In a wheel's bearing boss, the outer rings of two 32005 taper bearings sit back to back in a straight bore of 47 mm. They need a piece between them that keeps their backs 6 mm apart. A screwed cap presses on the outer ring nearest the wheel and clamps the set against a shoulder, with up to 20 kN. Inside, a sleeve of 30 mm diameter turns with the axle; its length is fitted to each pair of bearings, so this piece can stay the same for all. The outer rings' back faces reach from about 37.5 to 47 mm in diameter. Grease fills the space. Yearly need: 600.

Preload is adjusted at the turning sleeve, so this ring needs no fitting. It is turned from C45 and parted off 0.2 mm long, then both faces are ground parallel to 6 mm, within 0.01 mm, one size for every wheel. A face left as parted would tilt the outer rings and upset the preload.

The outside is 46.9 mm, loose enough to slide down the bearing bore without jamming and close enough to stay central. The bore is 40 mm. That keeps the whole ring on the bearings' back faces and leaves 5 mm all round the turning sleeve for grease.

After 0.3 mm chamfers the faces measure π/4 x (46.3² - 40.6²) = 390 mm², so 20 kN presses with only 51 MPa.

CAD program (FreeCAD, mm):

```python
"""Axle cup spacer."""

import FreeCAD as App
import Part
from FreeCAD import Vector


def ring(bore, outside, z0, z1, edge=0.3):
    body = Part.makeCylinder(outside / 2, z1 - z0, Vector(0, 0, z0))
    body = body.cut(Part.makeCylinder(bore / 2, z1 - z0, Vector(0, 0, z0)))
    rims = [e for e in body.Edges if isinstance(e.Curve, Part.Circle)]
    return body.makeChamfer(edge, rims)


TAPER_BEARING = {"32005": (25, 47, 15, 11.5, 15), "30202": (15, 35, 11.75, 10, 11)}  # ISO 355: d, D, T, C, B
AXLE_CUP_D = TAPER_BEARING["32005"][1]
AXLE_CUPS = (-18, -12)
AXLE_CUP_SPACER = ring(40, AXLE_CUP_D - 0.1, *AXLE_CUPS)

result = AXLE_CUP_SPACER
Part.show(result)
```
